A drone of about 8 kg stands on two skids, and this piece joins both of them to the body; there are two in each aircraft, so 300 a year. Measure from the aircraft's middle plane and the floor. Forked mounts hold the piece at 83 mm to each side, where its top lies 326.5 mm up; a bolt runs fore and aft through each fork and the piece. The skid fittings are 290.5 mm to each side. They take upright ends that reach down to 14.5 mm, held by cross bolts 4 and 18 mm above those ends. Forks and fittings will be cut to suit the section chosen. Between the legs a camera head sweeps a cylinder of 95 mm radius, up to 280 mm high. In a hard landing each foot takes 79 N upward. The piece should be slim, since it stands in the camera's side view.

One bar from foot to foot needs no joint under the body, and it carries much of the bending from one leg across to the other. At the mount, 79 N x 207 mm = 16.4 N m.

I choose flat bar, 8 mm high and 6 mm wide with edges rounded to 2.5 mm. With the mount's bolt hole its section modulus is about 45 mm³, which gives 360 MPa. 6061 would yield, but 7075-T6 bears about 500 MPa.

The bar runs level to 90 mm from the middle, past the mount, then turns down through bends of 112, 40 and 190 mm radius until the ends stand upright. This path stays well outside the camera's sweep. The 40 mm bend stretches the outer fibre by 4/40 = 10 %, close to what this alloy allows, so a trial bend comes first.

All holes are 2.7 mm for M2.5 bolts and are drilled after bending, so that they match the fittings. Paint finishes it.

CAD program (CadQuery, mm):

```python
"""Leg bow. x = 0 is the aircraft's middle plane; z = 0 is the middle of the bar's level part, 322.5 mm above the floor."""

import math
import cadquery as cq

BOW_Z = 322.5
BOW_SECTION = (8, 6)
BOW_EDGE_R = 2.5
BOW_PATH = [90, (112, -53), 136, (40, -22), 62, (190, -15), 32]  # straights, and bends as radius and angle
SKID_Z = 7
TEE_BOLTS = (0, 11.5, 25.5)
LEG_MOUNT_X = 83


def polar(r, angle):
    return r * math.cos(math.radians(angle)), r * math.sin(math.radians(angle))


def chain(steps, heading=0):
    """Tangent straights and arcs from the origin of the XZ plane."""
    path = cq.Workplane("XZ")
    for step in steps:
        if isinstance(step, tuple):
            radius, turn = step
            chord = 2 * radius * math.sin(math.radians(abs(turn) / 2))
            path = path.tangentArcPoint(polar(chord, heading + turn / 2))
            heading += turn
        else:
            path = path.polarLine(step, heading)
    return path


BOW_HOLES = [SKID_Z + z - BOW_Z for z in TEE_BOLTS[1:]]
BOLT_HOLE = 2.7

section = cq.Sketch().rect(*BOW_SECTION[::-1]).vertices().fillet(BOW_EDGE_R)
bow = (
    cq.Workplane("YZ")
    .placeSketch(section)
    .sweep(chain(BOW_PATH))
    .mirror("YZ", union=True)
)

# bolt holes across both leg ends
tee_holes = (
    cq.Workplane("YZ")
    .pushPoints([(0, z) for z in BOW_HOLES])
    .circle(BOLT_HOLE / 2)
    .extrude(BOW_Z, both=True)
)
# mount holes, fore and aft through the level part
mount_holes = (
    cq.Workplane("XZ")
    .pushPoints([(-LEG_MOUNT_X, 0), (LEG_MOUNT_X, 0)])
    .circle(BOLT_HOLE / 2)
    .extrude(BOW_SECTION[1], both=True)
)

result = bow.cut(tee_holes).cut(mount_holes)
```
